The last gear of a servo carries the customer's horn. Datum: its underside on its axis, z up, x away from the driver; mm. The driver, at x -4.2, has 8 teeth, module 0.3, 22.5°, shift +0.25, and reaches z 2.45; reduction 2.5, backlash 0.03. A fixed collar sits at z 2.55, with a 3.94 bore up to z 3.35. Above that goes a horn for the 3.9, 28-tooth spline, up to z 5.75, held by a 1.6 self-tapping screw. From below enters a 1.0 brass sensor shaft, flatted by 0.2 on the side that faces +y at neutral, and knurled from z 0.5 to nearly 2.0; it must turn without slip. A fixed rib, ±10° about +x, from radius 2.75 outwards, must stop the gear 70° either side of neutral. Loads: 59 mN·m, 5.9 N sideways on the horn, 40 N down onto a 2.3 wide hub below. Damp air. 200,000 a year.

Gear, neck and spline are one moulding, so the full 59 mN·m crosses no joint before the horn. The roots see an estimated 76 MPa; PBT-GF30 bears about 130 and takes up little water, so neck and spline keep their size.

The gear turns only 140° between stops, so it has nine tooth gaps facing the driver, ending in a solid lug on each side. The lugs' edges lie 80° from +x and meet the rib after 70°. Elsewhere the hub is cut back to 2.6 mm radius to pass the rib. At the stop, 20 N on 2.45 x 0.46 mm is 18 MPa.

The neck is 3.9 mm, 0.04 mm smaller than its bore. The shaft's hole is D-shaped, so the flat sets neutral and the knurl bites 0.04 mm into its wall. It ends at z 2.0 and the 1.3 mm screw hole at z 2.55, which leaves a 0.55 mm web, so the screw cannot push on the sensor.

The model, in CadQuery:

```python
"""Output gear."""

import math
import cadquery as cq

WIDTH = 8.2
HEIGHT = 22.0
TOWER_Z = 19.6
SEAT_PLAY, CLEAR = 0.1, 0.15  # in glued seats and slots, and between pieces that pass each other
BORE_LEAD_IN = 0.1
DECK_Z = 11.6
TEETH, MODULE, PRESSURE_ANGLE, SHIFT, ADDENDUM = 20, 0.3, 22.5, -0.25, 0.95
BACKLASH = 0.03  # in each mesh, on the pitch circle
FACES = [0.6, 1.25, 1.9, 2.45]  # of the four wheels
WHEEL_GAP = 0.25
GATE_R, GATE_SINK_D, GATE_SINK_DEEP = 1.9, 1.0, 0.15  # the recess in which each wheel's sprue is cut off, under its face
WHEEL_Z = [DECK_Z + CLEAR + sum(FACES[:k]) + k * WHEEL_GAP for k in range(4)]
SPLINE_D, SPLINE_TEETH, SPLINE_DEEP = 3.9, 28, 0.13  # takes the horns of the 3.9 mm, 28-tooth micro spline
PILOT_D, PILOT_HIGH, SPLINE_CHAMFER, SCREW_HOLE = 3.0, 0.2, 0.25, 1.3
SCREW_DEEP = 3.2
OUTPUT_GAPS, LUG_ANGLE, HUB_R = 9, 100, 2.6  # its teeth end each way in a solid lug
POT_KNURL = 0.04
POT_SHAFT_D, POT_FLAT, POT_PLAIN, POT_ENGAGE = 1.0, 0.2, 0.5, 2.0


def level(z):
    return cq.Workplane("XY", origin=(0, 0, z))


def polar(radius, angle):
    return radius * math.cos(angle), radius * math.sin(angle)


def sector(inner, outer, half_angle, height):
    """Part of a ring, symmetric about +x."""
    wedge = [(0, 0)] + [polar(2 * outer, math.radians(half_angle) * k / 2) for k in range(-2, 3)]
    return (
        level(0).circle(outer).circle(inner).extrude(height)
        .intersect(level(0).polyline(wedge).close().extrude(height))
    )


def toothed(gap_at, gaps, height):
    """An involute gear, thinned by half the backlash, with that many tooth gaps; the middle one is at the angle gap_at."""
    pressure = math.radians(PRESSURE_ANGLE)
    base = MODULE * TEETH / 2 * math.cos(pressure)  # the flanks start here
    tip = MODULE * (TEETH / 2 + SHIFT + ADDENDUM)

    def half_gap(radius):
        slope = math.acos(base / max(radius, base))
        return (math.pi / 2 - 2 * SHIFT * math.tan(pressure) + BACKLASH / 2 / MODULE) / TEETH + math.tan(slope) - slope - math.tan(pressure) + pressure

    radii = [base + (tip + 0.05 * MODULE - base) * (k / 5) ** 1.5 for k in range(6)]
    left, right = ([polar(r, side * half_gap(r)) for r in radii] for side in (1, -1))
    # The round bottom runs tangent into both flanks
    bottom = base * (1 / math.cos(half_gap(base)) - math.tan(half_gap(base)))
    gap = (
        level(0)
        .moveTo(*left[0])
        .spline(left[1:], includeCurrent=True)
        .lineTo(tip + MODULE, 0)
        .lineTo(*right[-1])
        .spline(right[-2::-1], includeCurrent=True)
        .threePointArc((bottom, 0), left[0])
        .close()
        .extrude(height)
    )
    gear = level(0).circle(tip).extrude(height)
    for k in range(gaps):
        gear = gear.cut(gap.rotate((0, 0, 0), (0, 0, 1), gap_at + (k - gaps // 2) * 360 / TEETH))
    return gear


def tip_chamfer(radius, size):
    """The ring that a chamfer takes off the top of teeth that end at z = 0."""
    return (
        cq.Workplane("XZ")
        .polyline([(radius - 2 * size, size), (radius + size, -2 * size), (radius + size, size)])
        .close()
        .revolve(360, (0, 0, 0), (0, 1, 0))
    )


def gate_sink():
    """The recess round a wheel's gate, in its underside."""
    return cq.Workplane(obj=cq.Solid.makeCone(
        GATE_SINK_D / 2, GATE_SINK_D / 2 - GATE_SINK_DEEP, GATE_SINK_DEEP, pnt=cq.Vector(GATE_R, 0, 0)
    ))


high = HEIGHT - WHEEL_Z[3]
spline_z = TOWER_Z + SEAT_PLAY / 2 - WHEEL_Z[3]
spline_top = high - PILOT_HIGH

# Toothed sector between two stop lugs
gear = (
    toothed(180, OUTPUT_GAPS, FACES[3])
    .cut(sector(HUB_R, WIDTH / 2, 180 - LUG_ANGLE, FACES[3]))
    .cut(gate_sink())
)

# Neck, spline and the horn's pilot
notches = (
    level(spline_z)
    .polarArray(SPLINE_D / 2, 180 / SPLINE_TEETH, 360, SPLINE_TEETH)
    .polygon(4, 2 * SPLINE_DEEP)
    .extrude(spline_top - spline_z)
)
neck = (
    level(FACES[3]).circle(SPLINE_D / 2).extrude(spline_top - FACES[3])
    .cut(notches)
    .cut(tip_chamfer(SPLINE_D / 2, SPLINE_CHAMFER).translate((0, 0, spline_top)))
)
gear = (
    gear.union(neck)
    .union(level(spline_top).circle(PILOT_D / 2).extrude(PILOT_HIGH))
    .cut(level(high).circle(SCREW_HOLE / 2).extrude(-SCREW_DEEP))
)
gear = gear.faces(">Z").edges(cq.selectors.RadiusNthSelector(0)).chamfer(BORE_LEAD_IN)

# Round pilot, then a D-hole that the knurl of the potentiometer's shaft bites into, as far as its floor
flat = (
    level(0)
    .box(POT_SHAFT_D, POT_SHAFT_D, POT_ENGAGE, centered=(True, False, False))
    .translate((0, POT_SHAFT_D / 2 - POT_FLAT, 0))
)
gear = (
    gear.cut(level(0).circle(POT_SHAFT_D / 2).extrude(POT_PLAIN + SEAT_PLAY))
    .cut(level(0).circle(POT_SHAFT_D / 2 - POT_KNURL).extrude(POT_ENGAGE).cut(flat))
)
# The rims of the bore and of the gate's recess have the same radius, and both are chamfered
gear = (
    gear.faces("<Z")
    .edges("%CIRCLE")
    .filter(lambda e: abs(e.radius() - POT_SHAFT_D / 2) < 1e-3)
    .chamfer(BORE_LEAD_IN)
)

result = gear
```
